A fan draws damp chamber air up through the incubator's ceiling and blows it outwards across a ring heater. Design the hood that leads it to both sides; 400 a year.

Zero is the centre of the chassis floor, on top; x runs right, y back.
- Chassis: sides 432 mm apart, bends of 2 mm inside radius, M4 studs at (±180, ±122). Air leaves through both sides, within y = ±96, from 13 to 55 mm up.
- Heater: 198 mm across, top at 43 mm, surface up to 230 °C.
- Ceiling windows begin at y = 130 and y = -143. The cover is 70 mm up.
- On the hood: a cut-out, 12 mm high, with its 16 mm cap facing the heater at (0, 91) and studs 15 mm to either side; an M8 probe at (0, -42); grommets for 16 mm holes at (±90, 75), for mains and 24 V.
- 6 mm of foam will cover its walls and roof, pressing on the chassis sides.

The hood is a hat section, open at both ends towards the outlets: one sheet, four bends, and the chassis floor closes it below. I take 1 mm stainless 304, since damp air runs through it and a coating would have to live beside a 230 °C heater.

The walls stand 110 mm from the middle, which leaves 10.5 mm beside the heater. The roof is 52 mm up, 8 mm over the heater. With the 12 mm cut-out on top it reaches 64 mm, under the cover's 70. The outlets go 3 mm higher than the roof; there the foam's edge closes them.

The flanges are 18 mm wide. They hold the wall's foam and the stud nuts side by side and end 2 mm before the rear window.

The hood is 431.4 mm long, 0.3 mm short of the chassis at each end. Its lower corners are cut back by 3 mm, up to 4 mm high, to clear the chassis bends. The roof's holes follow the fittings: 16.5 mm for the cap, 8.5 mm for the probe.

CAD program (FreeCAD, mm):

```python
"""Air duct."""

import math

import FreeCAD as App
import Part
from FreeCAD import Vector

DEPTH = 576
HALF = 220  # half the incubator's width between its side mouldings
FRONT, BACK = -DEPTH / 2, DEPTH / 2
SHEET = 2
CHASSIS_HALF = HALF - 2
DUCT_HALF, DUCT_H, DUCT_T, DUCT_BOLTS = 110, 52, 1, [(x, y) for x in (-180, 180) for y in (-122, 122)]
DUCT_REACH = CHASSIS_HALF - SHEET - 0.3
GROMMETS, GROMMET_HOLE = [(90, 75), (-90, 75)], 16  # mains, 24 V
HEATER_R = 91
PROBE_AT, PROBE_HOLE = (0, -42), 8.5  # in the air that the fan draws from the chamber, ahead of the heater
CUTOUT_AT = (0, HEATER_R)
CAP_HOLE = 16.5
CUTOUT_EARS = 15


def drill(points, d, depth, z):
    """Cutters for holes at the given points, from z upwards."""
    return [Part.makeCylinder(d / 2, depth, Vector(x, y, z)) for x, y in points]


def block(x, y, z):
    """A box between the given limits."""
    return Part.makeBox(abs(x[1] - x[0]), abs(y[1] - y[0]), abs(z[1] - z[0]), Vector(min(x), min(y), min(z)))


def folded(outline, width):
    """Sheet with a square-cornered outline of (y, z, bend radius), centred along x. The last corner is sharp."""
    corners = [(Vector(-width / 2, y, z), r) for y, z, r in outline]
    edges = []
    start = corners[-1][0]
    for i, (p, r) in enumerate(corners):
        a = (corners[i - 1][0] - p).normalize()
        b = (corners[(i + 1) % len(corners)][0] - p).normalize()
        edges.append(Part.LineSegment(start, p + a * r).toShape())
        if r:
            middle = p + (a + b) * (r * (1 - math.sqrt(0.5)))
            edges.append(Part.Arc(p + a * r, middle, p + b * r).toShape())
        start = p + b * r
    return Part.Face(Part.Wire(edges)).extrude(Vector(width, 0, 0))


def ears(at, reach):
    return [(at[0] - reach, at[1]), (at[0] + reach, at[1])]


t = DUCT_T
inner, outer = DUCT_HALF - t / 2, DUCT_HALF + t / 2  # faces of the side walls
edge = DUCT_HALF + 18
duct = folded([
    (-edge, 0, 0),
    (-inner, 0, 2 * t),
    (-inner, DUCT_H - t, t),
    (inner, DUCT_H - t, t),
    (inner, 0, 2 * t),
    (edge, 0, 0),
    (edge, t, 0),
    (outer, t, t),
    (outer, DUCT_H, 2 * t),
    (-outer, DUCT_H, 2 * t),
    (-outer, t, t),
    (-edge, t, 0),
], 2 * DUCT_REACH)

cutters = []
for s in (-1, 1):  # clears the chassis' bends
    cutters.append(block((s * (DUCT_REACH - 3), s * DUCT_REACH), (FRONT, BACK), (0, 4)))
cutters += drill(DUCT_BOLTS, 4.5, DUCT_T, 0)
for points, d in ((GROMMETS, GROMMET_HOLE), ([PROBE_AT], PROBE_HOLE), ([CUTOUT_AT], CAP_HOLE), (ears(CUTOUT_AT, CUTOUT_EARS), 4)):
    cutters += drill(points, d, DUCT_T, DUCT_H - DUCT_T)

result = duct.cut(cutters)
Part.show(result)
```
